At each end of a rack unit's front panel, this part passes the handle's 200 N forward pull into the chassis side. From the inner face of that side, the panel's back face and mid-height, the handle's two M4 screws run front to back at x 7, z ±38.1, with their heads behind this part. Two M4 countersunk screws, 10 mm long, come in through the 2 mm side at y 7.5, z ±25, with cones that reach past the sheet. The part comes off with the panel for yearly service, so it must slide in beside the chassis side; there is 124 mm of height.

Two pairs of screws cross at right angles here, so the part needs solid metal in both directions. A 15 mm square bar gives that with only sawing, drilling and tapping. I use 6061-T6, which holds threads well, with a conductive conversion coat.

The handle screws pass through 4.5 mm clearance holes and clamp post, panel and handle together. The side screws go into M4 threads. The two sets lie 13.1 mm apart in height, so the holes never meet. A length of 96 mm leaves about 10 mm beyond the handle screws.

The pull loads the side screws in shear: 100 N each over a 7.7 mm² core is 13 MPa. Each thread starts with a 6.5 mm countersink that clears the screw's cone, and about 6.5 mm of thread is still engaged. The post stands 0.25 mm off the chassis side, so that it slides in; the screws then draw the two together.

The part in FreeCAD (millimetres):

```python
"""Panel post.

x = 0 is the post's outer face, 0.25 mm inside the chassis side's inner face, and inward is -x:
the handle screws, 7 mm from that side, are at x = -6.75. y = 0 is the panel's back face, z = 0 mid-height.
"""

import FreeCAD as App
import Part
from FreeCAD import Vector

POST, POST_L, POST_PITCH = 15, 96, 50
HANDLE_X = 278
HANDLE_PITCH = 76.2
CLEAR = {3: 3.4, 4: 4.5}
T = 2
BODY_W = 574
SIDE_PLAY = 0.25  # between each post and the chassis side, which springs in to meet it
MEMBER_W = BODY_W - 2 * (T + SIDE_PLAY)  # across the outer faces of the two posts
CONE_SINK = 6.5


def pair(pitch, middle=0):
    return [middle - pitch / 2, middle + pitch / 2]


post = Part.makeBox(POST, POST, POST_L, Vector(-POST, 0, -POST_L / 2))

for z in pair(HANDLE_PITCH):
    start = Vector(HANDLE_X - MEMBER_W / 2, 0, z)
    post = post.cut(Part.makeCylinder(CLEAR[4] / 2, POST, start, Vector(0, 1, 0)))

for z in pair(POST_PITCH):
    start = Vector(0, POST / 2, z)
    inward = Vector(-1, 0, 0)
    post = post.cut(Part.makeCylinder(2, POST, start, inward))
    post = post.cut(Part.makeCone(CONE_SINK / 2, 0, CONE_SINK / 2, start, inward))  # clears the screw's cone

result = post
Part.show(result)
```
